- One of a pair that holds a toy robot's head to the front of its body.
- Datum: the body's upright front plate, at the height of its 4 mm fixing hole.
- The head's cross strip lies level ahead of the plate. Its underside is 10.5 mm below the datum and its 4 mm hole is 24.4 mm forward.
- Both joints take one M3.5 screw with a 6 mm head.
- Worst load: someone lifts the robot by its head. The body then pulls down with 8 N, centred 77 mm behind the plate, shared by the two.
- Dry indoor use, 4,000 a year.

An L does the job: an upright on the plate and a foot under the cross strip, each with one 4 mm hole. It is 10 mm wide with round ends, like the kit's strips, laser-cut from S235, bent once and zinc plated.

Lifting by the head sets the thickness. At the foot's hole the moment is 8 × 101 / 2 = 404 N mm per bracket, on a section only 6 mm wide. In 1.52 mm sheet that gives 175 MPa. Sheet of 0.76 mm would see four times as much, about 700 MPa, and fold.

The same load sets the steel. Soft DC01 may start to yield in the range of 140 to 280 MPa, so its softest sheet would fall a fifth short, with 140 MPa against 175, and a lift by the head could bend the foot slightly. S235 yields at 235 MPa or more, 1.3 times the stress. The inside bend radius is 1.5 mm, about the sheet's thickness.

The model, in OpenSCAD:

```openscad
// Neck bracket.
//
// The body's plate is at x = 0 and the head lies toward -x. z = 0 is the foot's underside, 12.03 mm below the datum.

$fn = 96;

PITCH = 10;
WIDTH = 10;
SHEET = 0.76;  // 22 gauge
THICK = 1.52;  // 16 gauge S235: this bracket, which would yield in 22 gauge or in soft DC01
THICK_BEND_R = 1.5;
HOLE = 4;
END = WIDTH / 2;  // from a strip's last hole to its end
ANGLE_SLOT = 6.25;
PLATE_Y = 76.6;  // outer face of the end plates
HEAD_Y = -131;
HEAD_ROW_Z = 6.5;
SHELF_Z = HEAD_ROW_Z - ANGLE_SLOT;
NECK_Y = HEAD_Y + 3 * PITCH;
NECK_Z = SHELF_Z - SHEET - THICK;

FOOT = NECK_Y - END + PLATE_Y;
HEIGHT = PITCH + END - NECK_Z;
SPARE = 1;  // extra length at each end, trimmed off by the rounding

// A quarter of the bend, from the foot (-90) to the upright (0) or back.
function bend(r, from, to) =
    let (c = THICK_BEND_R + THICK, steps = $fn / 4)
    [for (i = [0 : steps])
        let (a = from + (to - from) * i / steps)
        [-c + r * cos(a), c + r * sin(a)]];

// An L of the heavy gauge: the upright's outer face is x = 0, and the foot runs to x = foot.
module thick_l(foot, height) {
    rotate([90, 0, 0])
        linear_extrude(WIDTH, center = true)
            polygon(concat(
                [[foot, 0]],
                bend(THICK_BEND_R + THICK, -90, 0),
                [[0, height], [-THICK, height]],
                bend(THICK_BEND_R, 0, -90),
                [[foot, THICK]]
            ));
}

// Punches a strip's last hole and rounds the end about it; the end lies along +x.
module round_end() {
    linear_extrude(2 * THICK, center = true) {
        circle(d = HOLE);
        difference() {
            translate([0, -WIDTH / 2 - 1])
                square([WIDTH, WIDTH + 2]);
            circle(r = END);
        }
    }
}

difference() {
    thick_l(FOOT - SPARE, HEIGHT + SPARE);

    // foot
    translate([FOOT + END, 0, THICK / 2])
        rotate([0, 0, 180])
            round_end();

    // upright
    translate([-THICK / 2, 0, HEIGHT - END])
        rotate([0, -90, 0])
            round_end();
}
```
